- Keeps the live underside of a servo's circuit board from touching the metal cover below it.
- The cover's floor is a flat pocket of 35 x 16.4 mm. Its four corners are bevelled by 6.3 mm, and all the resulting corners are rounded to 2.6 mm.
- Measured from that floor, the board's underside is at 2.1 mm, the longest motor pins end at 1.1 mm and two screw heads at 0.8 mm. Components hang in the space between. The cover's metal ledge round the pocket is at 1.9 mm, and the board reaches over it by up to 1.7 mm at the bevels.
- 12 V supply; the motor's heat reaches the cover; some grease may be present.
- It must stay put under vibration and when the cover is taken off.
- 1,500 a year.

At 12 V almost any unbroken film insulates. What matters is that a pin or a stray solder point can't pierce it, and that it takes little height. I choose PET, 0.2 mm thick: tough, unharmed by grease, and thin enough to leave 0.9 mm under the longest pins and 0.6 mm under the screw heads.

The outline follows the pocket, set back 0.3 mm all round. That makes it 34.4 x 15.8 mm, with bevels of 6.1 mm and corners rounded to 2.3 mm. The gap lets an assembler lay it in by hand without an edge riding up the wall.

It is self-adhesive, so it stays with the cover when the servo is opened. It has no holes, because nothing passes through the floor there. A simple die cuts it from sheet in one stroke.

The sheet doesn't cover the ledge round the pocket, which lies only 0.2 mm below the board. Film of this thickness would fill that gap, so the board itself has to be safe there. I ask the board's designer to keep its underside free of copper, solder and parts wherever it reaches past the sheet's outline: a strip up to 2 mm wide at the bevels, 1.1 mm at the motor's end and 0.4 mm along the sides. That takes in the whole overlap with the ledge and 0.3 mm more, so a board that sits slightly off still has only bare laminate over the metal. The nearest motor pin stands 0.57 mm inside that line, which leaves room for a 1 mm solder pad.

CAD program (CadQuery, mm):

```python
"""Insulating sheet."""

import math
import cadquery as cq

SUMP_LENGTH, SUMP_WIDTH, SUMP_BEVEL, SUMP_R = 35, 16.4, 6.3, 2.6
SHEET_THICKNESS, SHEET_GAP = 0.2, 0.3


def inset_bevel(bevel, inset):
    return bevel - inset * (2 - math.sqrt(2))


# The outline of the cover's pocket, set back by SHEET_GAP all round.
result = (
    cq.Workplane("XY")
    .rect(SUMP_LENGTH - 2 * SHEET_GAP, SUMP_WIDTH - 2 * SHEET_GAP)
    .extrude(SHEET_THICKNESS)
    .edges("|Z")
    .chamfer(inset_bevel(SUMP_BEVEL, SHEET_GAP))
    .edges("|Z")
    .fillet(SUMP_R - SHEET_GAP)
)
```
